Support for the moving cables behind a sampling robot's beam; 50 a year.
- Datum: x = 0 at the beam's first M4 thread, y = 0 on its back face, z = 0 at its underside. Threads at x = 0, 170, 340 and 510, z = 13.
- A 20 mm cable chain is fixed at x = 65, y = 147.5, with its foot at z = 32 and M3 threads 9 mm to either side in x. It lies flat as far as x = 521.
- A 28 mm hose rises from x = 245. Its end link bears against a face at y = 187.5, with M3 threads at z = 54 and 72.
- Cables enter chain and hose from below.
- Room: x from -90 to 550, y up to 196. A moving block passes above z = 67 as far as y = 61.
- Load: allow 20 N from the hose.

One folded sheet can give all three faces: a flange on the beam, a floor for the chain and an upright lip for the hose. I use 1.9 mm 5052, which bends well, cut by laser.

The floor is 580 mm long, so the chain's flat run never hangs over an end. It projects 189 mm. For 20 N at the lip, F L³/3EI gives about 2 mm over the full width. The beam flange is held 17 mm below the floor and bends too, which adds about 0.5 mm; the windows add a little. The 51 mm lip spreads the hose's load along the edge and holds both its screws.

Two windows let the cables up: 55 x 40 mm beside the chain's end and 50 x 25 mm under the hose. The second stops 7 mm short of the lip, clear of the bend. The beam flange points down, so its screws stay below the moving block.

The part in build123d (millimetres):

```python
"""Chain shelf, in the machine's coordinates: the brief's datum lies at x = 265, y = 461.52, z = 432."""

import math
from build123d import *

THIN = 1.21
SHEET = 1.52
THICK = 1.9
CHEEK_T = 2.66
BEND_R = {THIN: 1.5, SHEET: 2, THICK: 2.5, CHEEK_T: 3.5}
UNF10, UNF14 = 4.83, 6.35  # 10-32 high-pressure port, 1/4-28 low-pressure port
PITCH = {3: 0.5, 4: 0.7, 5: 0.8, 6: 1, 8: 1.25, 10: 1.5, UNF10: 0.794, UNF14: 0.907}
CONE_D = (3.2, 2)
CLEAR = {3: 3.4, 4: 4.5, 5: 5.5, 6: 6.6, 8: 9}
LEAD_IN = 0.4


def grid(first, second):
    return [(a, b) for a in first for b in second]


def about(middle, size):
    return middle - size / 2, middle + size / 2


def row(count, pitch, middle=0):
    return [middle + (k - (count - 1) / 2) * pitch for k in range(count)]


WALL_Y = 420
WALL_IN = WALL_Y + SHEET
BEAM_Y = (WALL_IN, WALL_IN + 40)
BEAM_Z = (432, 512)
CHAIN_SHELF_X, CHAIN_SHELF_Z = (230, 810), 462
CHAIN_SHELF_SCREWS = grid(row(4, 170, sum(CHAIN_SHELF_X) / 2), [445])
HOSE_END = 26
CHAIN_END_HOLES = 18
CHAIN_FIXED = (330, 609)
HOSE_FIXED = (510, 636, 495)
ADD, CUT = Mode.ADD, Mode.SUBTRACT
WAY = {"x": Vector(1, 0, 0), "y": Vector(0, 1, 0), "z": Vector(0, 0, 1)}
MIDDLE = [(0, 0)]


def spot(axis, level, at=(0, 0)):
    """The point at that level of an axis; at: its two other coordinates, in the order x, y, z."""
    return Vector(*{"x": (level, *at), "y": (at[0], level, at[1]), "z": (*at, level)}[axis])


def across(axis, level):
    return {"x": Plane.YZ, "y": Plane.XZ, "z": Plane.XY}[axis].offset(-level if axis == "y" else level)


def prism(axis, span, corners, mode=ADD):
    """Extrudes an outline of corners (a, b) or (a, b, radius)."""
    with BuildSketch(across(axis, span[0])) as outline:
        Polygon(*[c[:2] for c in corners], align=None)
        for c in corners:
            if len(c) > 2 and c[2]:
                fillet(outline.vertices().sort_by_distance((*c[:2], 0))[0], c[2])
    extrude(outline.sketch, span[1] - span[0], WAY[axis], mode=mode)


def block(x, y, z, r=0, axis="z", mode=ADD):
    """A block between two sizes on each axis; r rounds the edges along one of them."""
    span, a, b = {"x": (x, y, z), "y": (y, x, z), "z": (z, x, y)}[axis]
    prism(axis, span, [(a[0], b[0], r), (a[1], b[0], r), (a[1], b[1], r), (a[0], b[1], r)], mode)


def folded(axis, span, line, t):
    """Sheet of thickness t that lies to the left of a line, bent at its corners."""
    points, r = [Vector(*p) for p in line], BEND_R[t]
    ways = [(b - a).normalized() for a, b in zip(points, points[1:])]
    near, far = [], []
    for p, before, after in zip(points, [ways[0], *ways], [*ways, ways[-1]]):
        turn = before.cross(after).Z
        q = p + Vector(-before.Y - after.Y, before.X + after.X) * (t / (1 + before.dot(after)))
        radii = (0, 0) if abs(turn) < 1e-6 else (r + t, r) if turn > 0 else (r, r + t)
        near.append((p.X, p.Y, radii[0]))
        far.append((q.X, q.Y, radii[1]))
    prism(axis, span, near + far[::-1])


def hole(axis, d, span, spots=MIDDLE, kind="through", pitch=None, frame=Location()):
    """Holes from the first level to the second. kind: through, point (blind, as drilled), flat (counterbore), sink (countersunk for a screw of size d),
    tap (blind), tap flat (a port with a flat floor), tap through, fit (a blind H7 seat), fit through, cone (a steel ferrule's seat),
    ream (a blind sealing bore), flare (a pointed seat or lead-in) or fine (a passage drilled on from a floor)."""
    depth, p = abs(span[1] - span[0]), pitch or PITCH.get(d, 0)
    core = round(d - p, 1)
    side = {"through": lambda: [(d, 0), (d, depth), (0, depth)],
            "flat": lambda: [(d, 0), (d, depth), (0, depth)],
            "ream": lambda: [(d, 0), (d, depth), (0, depth)],
            "point": lambda: [(d, 0), (d, depth), (0, depth + 0.18 * d)],
            "fine": lambda: [(d, 0), (d, depth), (0, depth + 0.18 * d)],
            "cone": lambda: [(d, 0), (CONE_D[1], depth), (0, depth)],
            "flare": lambda: [(d, 0), (0, depth)],
            "sink": lambda: [(2.24 * d + 0.1, 0), (CLEAR[d], (2.24 * d + 0.1 - CLEAR[d]) / 2), (CLEAR[d], depth), (0, depth)],
            "tap": lambda: [(d, 0), (d, depth), (core, depth), (core, depth + 3 * p), (0, depth + 3 * p + 0.18 * core)],
            "tap flat": lambda: [(d, 0), (d, depth), (core, depth), (core, depth + 2 * p), (0, depth + 2 * p)],
            "tap through": lambda: [(d, 0), (d, depth), (0, depth)],
            "fit": lambda: [(d + 2 * LEAD_IN, 0), (d, LEAD_IN), (d, depth), (0, depth)],
            "fit through": lambda: [(d + 2 * LEAD_IN, 0), (d, LEAD_IN), (d, depth), (0, depth)]}[kind]()
    cutter = Solid.revolve(Face(Wire.make_polygon([(0, 0, 0), *[(dia / 2, 0, z) for dia, z in side]])), 360, Axis.Z)
    way = WAY[axis] * math.copysign(1, span[1] - span[0])
    add([frame * Plane(spot(axis, span[0], s), z_dir=way).location * cutter for s in spots], mode=CUT)


back, top = HOSE_FIXED[1] + HOSE_END / 2, CHAIN_SHELF_Z + THICK
with BuildPart() as shelf:
    folded("x", CHAIN_SHELF_X, [(BEAM_Y[1] + THICK, BEAM_Z[0] + 4), (BEAM_Y[1] + THICK, CHAIN_SHELF_Z), (back + THICK, CHAIN_SHELF_Z), (back + THICK, HOSE_FIXED[2] + 18)], THICK)
    hole("y", CLEAR[4], (BEAM_Y[1], BEAM_Y[1] + THICK), CHAIN_SHELF_SCREWS)
    hole("z", CLEAR[3], (top, CHAIN_SHELF_Z), grid(about(CHAIN_FIXED[0], CHAIN_END_HOLES), [CHAIN_FIXED[1]]))
    hole("y", CLEAR[3], (back, back + THICK), grid([HOSE_FIXED[0]], about(HOSE_FIXED[2], CHAIN_END_HOLES)))
    block(about(HOSE_FIXED[0], 50), (back - 32, back - 7), (CHAIN_SHELF_Z, top), 4, mode=CUT)
    block((CHAIN_FIXED[0] - 75, CHAIN_FIXED[0] - 20), about(CHAIN_FIXED[1], 40), (CHAIN_SHELF_Z, top), 8, mode=CUT)

result = shelf.part
```
